In a plug-in surge module, a conductor must join the line terminal to the far face of a square varistor, 34 × 34 mm and 3 mm thick; three modules per unit make 60,000 a year. From the centre of that face, the terminal offers a flat 8 mm wide, square to the varistor, 19 mm toward the module's back and centred 6.5 mm lower, which lies on the varistor's other side and starts 7.4 mm and ends 12.6 mm from that same face. On the way the conductor passes a 1 × 8.2 mm slot in an insulating floor, and the gap is later potted; it carries 10 kA surges of 1,200 A²s and one fault of 15,000 A²s, while the thickness of varistor and solder varies from piece to piece.

The current has to spread over the varistor's face and then turn past its rim to the terminal. I stamp this from 0.76 mm copper as one plate with a bent tab, so there is no joint between them. Tin plating prepares both ends for solder.

The plate is 31 mm square and stops 1.5 mm inside the varistor's edge. It feeds the current in over about 950 mm².

The tab is 8 mm wide, as wide as the terminal. Its section is 8 × 0.76 = 6.1 mm². The fault heats it by 15,000 × 1.7e-8/((6.1e-6)² × 3.45e6) = 2 K, and a surge by less than 0.2 K.

The tab turns up 1.2 mm beyond the varistor's rim, which leaves room for potting between them. It lies flat against the terminal and can slide along it before soldering. A thicker varistor or more solder then changes only the length of the lap, about 5 mm, and strains nothing. The bend's inner radius is one thickness, which soft copper takes easily.

The model, in build123d:

```python
"""Line electrode. The face it is soldered to has its centre at x = -5.565, y = 28, z = -11.

X points from there through the varistor to the terminal's side, Y to the module's back, Z up.
"""

from build123d import *

T, R = 1.21, 1.2  # defaults of bent(): thickness, inner bend radius; this part gives its own
CU, BRASS = 0.76, 1.21  # strip of the electrodes, half-hard strip of the terminals
MOV_T = 3
MOV_Y = 28
MOV_Z = -11
PLATE = 31
BED = -BRASS / 2  # face of the insulating floor on the terminal's side
FRAME_T = 1.2
PLATE_X = BED - FRAME_T
MOV_X = PLATE_X - CU - MOV_T / 2
LINE, NEUTRAL, SENSE = BLADES = -17.5, 13, 25  # z
BLADE_W = 8
LAP_Y, LAP_X = 47, 7  # the line tab laps on its terminal along x, which takes up the thickness of disc and solder


def span(size, middle=0):
    return middle - size / 2, middle + size / 2


def rect(u, v, r=0):
    return [(u[0], v[0], r), (u[1], v[0], r), (u[1], v[1], r), (u[0], v[1], r)]


def bent(path, t=T, r=R):
    """Section of a strip that is bent along this middle line."""
    points = [Vector(p) for p in path]
    ways = [(b - a).normalized() for a, b in zip(points, points[1:])]
    left, right = [], []
    for p, a, b in zip(points, ways[:1] + ways, ways + ways[-1:]):
        out = Vector(0, 0, 1).cross(a + b) * (t / 2 / (1 + a.dot(b)))
        radii = (0, 0) if a is b else (r, r + t) if a.cross(b).Z > 0 else (r + t, r)
        left.append(((p + out).X, (p + out).Y, radii[0]))
        right.append(((p - out).X, (p - out).Y, radii[1]))
    return right + left[::-1]


def plane(axis, at):
    """Sketch plane square to an axis. X: (y, z); Y: (x, z); Z: (x, y)."""
    return {"X": Plane.YZ.offset(at), "Y": Plane.XZ.offset(-at), "Z": Plane.XY.offset(at)}[axis]


def pad(axis, reach, corners, draft=0, mode=Mode.ADD):
    """Sketches corners (u, v, radius) and extrudes them from one level on the axis to another."""
    start, end = (plane(axis, at) for at in reach)
    with BuildSketch(start) as sketch:
        Polygon(*[c[:2] for c in corners], align=None)
        for u, v, *r in corners:
            if any(r):
                fillet(sketch.vertices().sort_by_distance((u, v))[0], r[0])
    way = end.origin - start.origin
    solid = Solid.extrude(sketch.sketch.face(), way)
    if draft:
        flanks = solid.faces().filter_by(start, reverse=True)
        solid = solid.draft(flanks, Plane(start.origin, z_dir=way), draft)
    add(solid, mode=mode)
    return solid


PLATE_OUTLINE = rect(span(PLATE, MOV_Y), span(PLATE, MOV_Z), 3)
TAB_PATH = [(MOV_X - (MOV_T + CU) / 2, MOV_Y), (MOV_X - (MOV_T + CU) / 2, LAP_Y - CU / 2), (LAP_X, LAP_Y - CU / 2)]

with BuildPart() as part:
    pad("X", span(CU, TAB_PATH[0][0]), PLATE_OUTLINE)
    pad("Z", span(BLADE_W, LINE), bent(TAB_PATH, CU, CU))

result = part.part
```
